Three fins on an aircraft swing out 40° and become its legs, and this is the fixed half of their hinge (30 a year). It fits between two plates 24 mm apart. The datum is the pivot, midway between them and 55 mm from the aircraft's axis, x outward and z up. Both plates have 3.4 mm holes at x = 8 and -16, y = ±18. The fin's socket is 28 mm wide over its bush flanges, turns on a 5 mm pin, and has a flat back 18 mm behind the pivot. Folded, that back is upright and needs a stop. Open, it lands on a rubber block 8 mm thick, 25 mm wide and 8 mm long, centred 17 mm along the back from the pivot's level, with up to 960 N. A spring's fixed leg runs down and inward, 32° off the vertical, and its outer side passes 10 mm from the pivot; it needs a seat near its end, about 20 mm along. Leads use the space within 15 mm of the aircraft's axis. Nuts and screw ends hang up to 5.4 mm below the upper plate, at x = -34, y = ±6 and at x = -40, y = ±15.

Sloping seats, two stops and a fork would take several set-ups on a mill. Printed in PA12 they come in one piece, and only the pin's bore is reamed.

The rubber spreads 960 N over 200 mm², or 4.8 MPa, which nylon bears well. Its seat leans at 40° and lies 26 mm from the pivot: 18 mm of socket and 8 mm of rubber. Below it a ridge with an upright face at x = -18 stops the folded fin, and the ridge's bevelled lower edge holds the spring's leg.

The cheeks are 5.65 mm thick. They stand 28.7 mm apart, 0.7 mm more than the socket's width, because printed faces scatter.

Four 7 mm bosses run the full 24 mm between the plates, so the bolts clamp solid columns. The back ends at x = -38, 17 mm from the aircraft's axis and clear of the leads. Its top slopes down to z = 3 there, under the nuts and screw ends.

The model, in CadQuery:

```python
"""Fin base. Stands between the two lowest plates. The buffer on its sloping wall takes opening and landing; its ridge is the shut stop."""

from math import acos, atan2, cos, degrees, hypot, radians, sin
import cadquery as cq

CLEAR = {2: 2.4, 2.5: 2.9, 3: 3.4, 4: 4.1}  # clearance holes by screw size; this part takes M3
LEAD_IN = 0.4  # on bores, forks and pockets
ARM_SWING, ARM_DROOP, FIN_SWING = 90, 14, 40
BAYS = [24, 74, 58, 50, 24]  # between the plates, from the nose down
PIN_BORE = 5
WIRE_D = 2
COIL_R = 9
BUFFER = (8, 25, 8)
PAWL_X = -12.5
PAWL_Z = -20
SPACER_D = 8
FIN_BLOCK_HALF = 18
FIN_BASE_FRONT, FIN_BASE_BACK, FIN_BASE_SHOULDER, FIN_BASE_BACK_TOP, FIN_BOSS_D = 10, -38, -29, 3, 7
FIN_BASE_W, FIN_GAP = 40, 28.7  # with room for the printer's scatter
FIN_RIDGE_TOP = -8
FIN_BOLTS = [(x, y) for x in (8, -16) for y in (18, -18)]
PAWL_REACH = hypot(PAWL_X, PAWL_Z)
LEG_ANGLE = degrees(atan2(PAWL_Z, PAWL_X) - acos((COIL_R + WIRE_D / 2 + SPACER_D / 2) / PAWL_REACH)) % 360
FIN_LEG_ANGLE = LEG_ANGLE - (ARM_SWING - ARM_DROOP) + FIN_SWING


def polar(radius, angle):
    return radius * cos(radians(angle)), radius * sin(radians(angle))


def fork_mouth(front, gap):
    """The lead-in between a base's cheeks, in plan."""
    return (
        cq.Workplane("XY")
        .polyline([
            (front, -gap / 2 - LEAD_IN),
            (front, gap / 2 + LEAD_IN),
            (front - LEAD_IN, gap / 2),
            (front - LEAD_IN, -gap / 2),
        ])
        .close()
    )


half, (cx, cz) = BAYS[-1] / 2, polar(1, FIN_SWING)
slope = [((-FIN_BLOCK_HALF - BUFFER[2] - z * cz) / cx, z) for z in (FIN_BASE_BACK_TOP, FIN_RIDGE_TOP)]  # the buffer's seat
nx, nz = polar(1, FIN_LEG_ANGLE)  # the seat of the spring's fixed leg
seat = COIL_R + WIRE_D / 2

body = (
    cq.Workplane("XZ")
    .polyline([
        (FIN_BASE_FRONT, -half),
        (FIN_BASE_FRONT, half),
        (FIN_BASE_SHOULDER, half),
        (FIN_BASE_BACK, FIN_BASE_BACK_TOP),
        (FIN_BASE_BACK, -half),
    ])
    .close()
    .moveTo(0, 0)
    .circle(PIN_BORE / 2)
    .extrude(FIN_BASE_W / 2, both=True)
    .edges("%CIRCLE")
    .chamfer(LEAD_IN)
)
bosses = cq.Workplane("XY").pushPoints(FIN_BOLTS).circle(FIN_BOSS_D / 2).extrude(half, both=True)
gap = (
    cq.Workplane("XZ")
    .polyline([
        (FIN_BASE_FRONT, -half),
        (FIN_BASE_FRONT, half),
        (FIN_BASE_BACK, half),
        (FIN_BASE_BACK, FIN_BASE_BACK_TOP),
        *slope,
        (-FIN_BLOCK_HALF, FIN_RIDGE_TOP),
        (-FIN_BLOCK_HALF, (seat + FIN_BLOCK_HALF * nx) / nz),
        ((seat + half * nz) / nx, -half),
    ])
    .close()
    .extrude(FIN_GAP / 2, both=True)
)

result = (
    body.union(bosses)
    .cut(gap)
    .cut(fork_mouth(FIN_BASE_FRONT, FIN_GAP).extrude(half, both=True))
    .copyWorkplane(cq.Workplane("XY", origin=(0, 0, half)))
    .pushPoints(FIN_BOLTS)
    .hole(CLEAR[3])
)
```
